- Housing for a free-rolling ball that supports one end of a 430 g table-top robot.
- Heights are measured down from the underside of the deck it hangs from; the floor is at 14.9 mm with the robot level on its two wheels, and this end tips down 1 mm before the ball takes load.
- Main ball: steel, 12 mm, centre at 7.9 mm, free to roll in any direction.
- Four 3 mm steel balls run behind it, centres at 2.5 mm and 5.2 mm from the axis. They must stay evenly spaced.
- A cap 13 mm across and 1 mm thick lies between these balls and the deck, and takes the vertical load. A ring under it, 7.3 mm across and 1.5 mm high, stands inside the four balls.
- The deck, 1.6 mm thick, has two 2.4 mm holes, 8.2 mm either side of the axis, for 2.2 x 6.5 mm tapping screws from above.
- A circuit board begins 9.7 mm behind the axis.
- No ball may fall out when the robot is picked up.
- Dry indoor dust; 40,000 a year.

Steel balls slide against this part, so it is moulded in acetal, which needs no grease.

It loads from the deck side: main ball, small balls, then the cap in a 13.2 mm seat, all shut in by the deck. The bore is 12.4 mm at the cap and narrows with its draft, which leaves 0.13 mm round the ball's middle. Below, it closes to a 10.8 mm mouth; when the robot is lifted the ball drops about half a millimetre and rests there. The shell is 11.5 mm high and stays 2.4 mm off the floor when the ball rests on it.

Four windows at 90° space the small balls, which reach slightly into them. The cap's ring keeps them there when the main ball drops. The windows are 2.7 mm wide at the deck and narrow by 3° a side, because the mould shuts through them.

The barrel is 16.5 mm across and clears the circuit board by about 1.4 mm. The screw ears stand to the sides, away from that board. Their cored holes are 8 mm deep, and the screws reach 4.9 mm into them.

CAD program (build123d, mm):

```python
"""Castor shell."""

import math
from build123d import *

DOWN = (Align.CENTER, Align.CENTER, Align.MAX)
CUT = Mode.SUBTRACT
DRAFT = 0.6  # degrees, on moulded walls
LEAN = math.tan(math.radians(DRAFT))
SHUT_OFF = 3  # degrees, on the edges of openings where the mould's halves shut on each other
LEAD_IN, ROOT_R = 0.3, 0.5
PILOT = 1.75
CASTOR_D = 16.5
CASTOR_H = 11.5
CASTOR_BORE = 12.4
CASTOR_MOUTH = 10.8
CASTOR_PITCH, CASTOR_EAR_D, CASTOR_EAR_H, CASTOR_WINDOW, CASTOR_RIM_R = 16.4, 5.2, 8, (2.7, 5), 2
CAP_D, CAP_T = 13, 1


def pilot_hole(depth):
    """A cored hole for a 2.2 tapping screw, downward from the current places."""
    Cone(PILOT / 2 - depth / 2 * LEAN, PILOT / 2 + depth / 2 * LEAN, depth, align=DOWN, mode=CUT)
    Cone(PILOT / 2, PILOT / 2 + 0.2, LEAD_IN, align=DOWN, mode=CUT)


def castor_outside():
    """The castor's barrel and ears, still solid; the face on the deck lies at z = 0."""
    with BuildPart() as shell:
        with BuildSketch():
            Circle(CASTOR_D / 2)
        extrude(amount=-CASTOR_H, taper=DRAFT)
        fillet(shell.edges().sort_by(Axis.Z)[0], CASTOR_RIM_R)
        with BuildSketch():
            SlotCenterToCenter(CASTOR_PITCH, CASTOR_EAR_D)
        extrude(amount=-CASTOR_EAR_H, taper=DRAFT)
        fillet([edge for edge in shell.edges(Select.NEW) if -CASTOR_EAR_H + 1 < edge.center().Z < -1], ROOT_R)
    return shell.part


def castor_windows():
    """Four windows, whose edges space the support balls."""
    width, depth = CASTOR_WINDOW
    with BuildPart() as windows:
        with BuildSketch():
            with PolarLocations(CASTOR_BORE / 2 + 1, 4, start_angle=45):
                Rectangle(5, width)
        extrude(amount=-depth, taper=SHUT_OFF)
    return windows.part


bore, seat = CASTOR_BORE / 2, CAP_D / 2 + 0.1  # the deck keeps the cap in its seat
lip = CASTOR_H - 2.2
with BuildPart() as shell:
    add(castor_outside())
    with BuildSketch(Plane.XZ):  # seat of the cap, bore, and the lip that keeps the ball in
        Polygon((0, 0), (seat + 0.2, 0), (seat, -LEAD_IN), (seat, -CAP_T), (bore, -CAP_T), (bore - (lip - CAP_T) * LEAN, -lip),
                (CASTOR_MOUTH / 2, 0.4 - CASTOR_H), (CASTOR_MOUTH / 2, -CASTOR_H), (0, -CASTOR_H), align=None)
    revolve(axis=Axis.Z, mode=CUT)
    add(castor_windows(), mode=CUT)
    with GridLocations(CASTOR_PITCH, 0, 2, 1):
        pilot_hole(CASTOR_EAR_H)

result = shell.part
```
